- Job: close the underside of a palm-sized servo, keep the circuit board in place and take the heads of the case screws.
- Datum: case centre; z = 0 is the nominal floor, and the tray leaves room down to z = −2.5.
- The band above is 40.5 × 20.3 mm, its underside at z = 3.3. It has a recess from x = −1.1 to 19.25, 18.3 wide, with lugs round the screws.
- The board's underside is at z = 4.15, with parts and 1.3 mm wires below it.
- The motor, 16 mm across with a 0.3 chamfer, ends at z = 1.0 on (−10.25, 0). Do not press on it.
- Screws: 2 × 18, heads 3.2 × 1.3, at (±17.8, ±7.65). Their pilots end at z = 20.7.
- Rubber lead seal at the +x end, centred on z = 3.3: neck 5.4 × 3.1, squeezed by 0.3; inside the wall a flange 6.4 × 4.0, 0.8 thick.
- Dry, dusty, −10 to 55 °C. 20,000 a year.

A shallow tray with a lip and several pockets suits moulding, and PA6-GF30 is stiff enough under the screw heads with 1.2 mm of material. The outer walls have 1° of draft. The lip and the pockets have 0.5°: they are 3 mm deep from the lip's edge to the floor, and straight walls would drag on the mould's core and could stick to it. The draft moves their faces by about 0.02 mm at most. The corner steps, the screws' holes and head seats, the cut under the motor and the seal's notch stay straight; none is deeper than 1.4 mm.

The heads sit at z = 2.1. That puts the 18 mm screws' tips at 20.1, 0.6 short of the pilots' ends. The corners are stepped up by 0.8 mm, so the heads finish level with them.

The floor is 1 mm thick. Under the motor it is cut to 0.8 mm, which leaves 0.2 mm free; the motor's chamfer clears the rim of that pocket.

A lip 0.8 mm thick enters the band's recess with 0.1 mm of play and ends 0.1 mm below the board, so the board cannot drop off its ledge. The lip is interrupted for the motor wires and for the lead.

The outline is 0.1 mm smaller all round than the band, so a moulding error does not stand proud. The seal's notch is 1.4 mm deep, half of the 2.8 mm that grips the neck.

CAD program (build123d, mm):

```python
"""Bottom cover."""

from build123d import *

CASE_L, CASE_W, CASE_R = 40.5, 20.3, 1.0
WALL, DRAFT, FIT = 1.0, 0.5, 0.05
LOWER_SEAM = 3.3
BOSS_EDGE_R = 0.25
BOTTOM_INSET, CORNER_STEP, CORNER_L, CORNER_W = 0.1, 0.8, 4.5, 4.3
SCREW_PITCH = (35.6, 15.3)
SCREW_SEAT = 2.1
SCREW_HEAD_D = 3.2
SCREW_HOLE = 2.3
INSIDE_R = 0.3
MOTOR_FLOOR = 0.8
MOTOR_AT = (-10.25, 0.0)
RING_RELIEF = 0.2
MOTOR_D = 16.0
CRADLE_D = 16.15
LIP_T = 0.8
LIP_FIT = 0.1
RECESS_X = -1.1
BOARD_Z = 4.15
LUG_R = 2.2
LUG_CORNER_R = 1.0
POCKET_R = 1.6
WIRE_GATE_W = 6.4
RELIEF_NECK = (5.4, 2.8)
RELIEF_ROOM_W = 6.8
ON_FLOOR = (Align.CENTER, Align.CENTER, Align.MIN)


def level(z):
    return Plane.XY.offset(z)


def walls(part):
    return [face for face in part.faces() if abs(face.normal_at().Z) < 0.5]


def corner_sketch(reach, radius):
    """Four blocks that fill the case's corners and stand reach inside the screws."""
    with BuildSketch() as corners:
        with GridLocations(SCREW_PITCH[0] + 2 * reach, SCREW_PITCH[1] + 2 * reach, 2, 2):
            RectangleRounded(4 * reach, 4 * reach, radius)
    return corners.sketch


def pocket_sketch(start, side, inset, cradle):
    """A milled pocket of the middle case from x = start to the lead end, round the lugs and the cradle."""
    end, side = CASE_L / 2 - WALL - inset, side - inset
    with BuildSketch() as pocket:
        Polygon((start, -side), (end, -side), (end, side), (start, side), align=None)
        add(corner_sketch(LUG_R + inset, LUG_CORNER_R + inset), mode=Mode.SUBTRACT)
        if cradle:
            with Locations(MOTOR_AT):
                Circle(CRADLE_D / 2 + WALL + inset, mode=Mode.SUBTRACT)
        fillet([v for v in pocket.vertices() if min(abs(abs(v.Y) - side), abs(v.X - end)) < 1e-6], POCKET_R - inset)
    return pocket.sketch


def recess_sketch(inset=0.0):
    """The seat of the board and of the bottom cover's lip."""
    return pocket_sketch(RECESS_X + inset, CASE_W / 2 - WALL, inset, False)


length, width = CASE_L - 2 * BOTTOM_INSET, CASE_W - 2 * BOTTOM_INSET
with BuildPart() as cover:
    with BuildSketch(level(LOWER_SEAM)):
        RectangleRounded(length, width, CASE_R)
    extrude(amount=-LOWER_SEAM)
    draft(walls(cover), level(LOWER_SEAM), -2 * DRAFT)
    fillet(cover.edges().group_by(Axis.Z)[0], BOSS_EDGE_R)
    # stepped corners round the screw heads
    with BuildSketch():
        with GridLocations(length, width, 2, 2):
            RectangleRounded(2 * CORNER_L, 2 * CORNER_W, 2 * CASE_R)
    extrude(amount=CORNER_STEP, mode=Mode.SUBTRACT)
    # lip that enters the middle case and shuts the board in under its ledge; the rooms below hollow and interrupt it
    with BuildPart() as lip:
        with BuildSketch(level(LOWER_SEAM)):
            add(recess_sketch(LIP_FIT))
        extrude(amount=BOARD_Z - LIP_FIT - LOWER_SEAM)
        draft(walls(lip), level(LOWER_SEAM), DRAFT)
    # rooms for the board's parts, the strain relief and the motor's end, drafted to open upwards
    with BuildPart(mode=Mode.SUBTRACT) as rooms:
        with BuildSketch(level(WALL)):
            add(recess_sketch(LIP_FIT + LIP_T))
            with Locations((RECESS_X, 0)):
                Rectangle(WIRE_GATE_W, RELIEF_ROOM_W)
            with Locations((CASE_L / 2 - WALL - POCKET_R, 0)):
                Rectangle(2 * POCKET_R, RELIEF_ROOM_W)
        extrude(amount=BOARD_Z - LIP_FIT - WALL)
        draft(walls(rooms), level(LOWER_SEAM), -DRAFT)
        with BuildSketch(level(WALL)):
            with Locations(MOTOR_AT):
                Circle(CRADLE_D / 2 + RING_RELIEF)
        extrude(amount=LOWER_SEAM - WALL, taper=-DRAFT)
        fillet(rooms.edges().group_by(Axis.Z)[0], INSIDE_R)
    with Locations((*MOTOR_AT, MOTOR_FLOOR)):
        Cylinder(MOTOR_D / 2 - 2 * FIT, WALL, align=ON_FLOOR, mode=Mode.SUBTRACT)
    with Locations((CASE_L / 2, 0, LOWER_SEAM)):
        Box(3 * WALL, *RELIEF_NECK, mode=Mode.SUBTRACT)
    with GridLocations(*SCREW_PITCH, 2, 2):
        Cylinder(SCREW_HOLE / 2, LOWER_SEAM, align=ON_FLOOR, mode=Mode.SUBTRACT)
        Cylinder(SCREW_HEAD_D / 2 + 2 * FIT, SCREW_SEAT, align=ON_FLOOR, mode=Mode.SUBTRACT)

result = cover.part
```
